Two of these carry the hinge rod of a foot treadle under the deck of a tow tractor, one at each end. That makes 240 a year.

Take the floor plate's top as datum. The rod is 10 mm steel, lies across the tractor, and has its centre 11 mm up. It reaches 20 mm beyond the treadle's side. The 5 mm floor plate has two M5 threads, 16 mm ahead of the rod and 16 mm behind it. The deck's underside is 20 mm up and may touch the block. Between the treadle's side and the next frame member there are 25 mm.

The rod turns by less than 1 degree, thousands of times a shift. With the driver's 1,000 N on the treadle's rear edge, up to 830 N can come on one block. Water and grit get in, and nobody will grease it.

No grease, water and a tiny swing suggest a plastic bearing. Acetal runs dry on steel, takes up little water and does not rust. The load is small for it: 830 N on 10 by 19 mm of rod is 4.4 MPa.

A 20 mm square bar fits the room both ways. It fills the height under the deck, and leaves 5 mm of the 25 mm across. The piece is sawn 50 mm long. The bore is 10.3 mm, for free turning with some dirt, and sits 11 mm up, which leaves 3.8 mm of plastic above it.

The deck lies on the block's top, so no screw head may stand out. Two M5 countersunk holes, 32 mm apart, go down on either side of the bore with 8 mm of plastic between. A drill jig places all three holes.

The part in build123d (millimetres):

```python
"""Pivot block. y = 0 is the floor plate's top and y points up, so BACK is up here; x runs toward the tractor's rear, and z along the rod."""

from functools import cache
from build123d import *

SIDES = (1, -1)  # behind the rod, ahead of it
BACK = (0, 1, 0)
CLEAR = {3: 3.4, 4: 4.5, 5: 5.5, 6: 6.6, 8: 9, 10: 11, 12: 13.5}
SINK = 2.24  # countersunk head, in diameters
PLATE = 5
BASE_Z = 30
FLOOR_Z = BASE_Z + PLATE
TREADLE_PIVOT = (1100, 46)
PIVOT_BORE = 10.3
PIVOT_BLOCK, PIVOT_SCREWS = (50, 20, 20), 32


def facing(x, y, z, way):
    """A place whose z axis points that way."""
    return Location(Plane((x, y, z), z_dir=way))


def holes(d, places, depth=1500):
    with Locations(*places):
        Hole(d / 2, depth)


def countersunk(m, places):
    with Locations(*places):
        CounterSinkHole(CLEAR[m] / 2, SINK * m / 2, counter_sink_angle=90)


def block(x, y, z, mode=Mode.ADD):
    """A box between two values of x, of y and of z."""
    with Locations((min(x), min(y), min(z))):
        Box(abs(x[1] - x[0]), abs(y[1] - y[0]), abs(z[1] - z[0]), align=Align.MIN, mode=mode)


@cache
def make_pivot_block():
    length, height, thickness = PIVOT_BLOCK
    with BuildPart() as part:
        block((-length / 2, length / 2), (0, height), (-thickness / 2, thickness / 2))
        holes(PIVOT_BORE, [(0, TREADLE_PIVOT[1] - FLOOR_Z)])
        countersunk(5, [facing(s * PIVOT_SCREWS / 2, height, 0, BACK) for s in SIDES])
    return part.part


result = make_pivot_block()
```
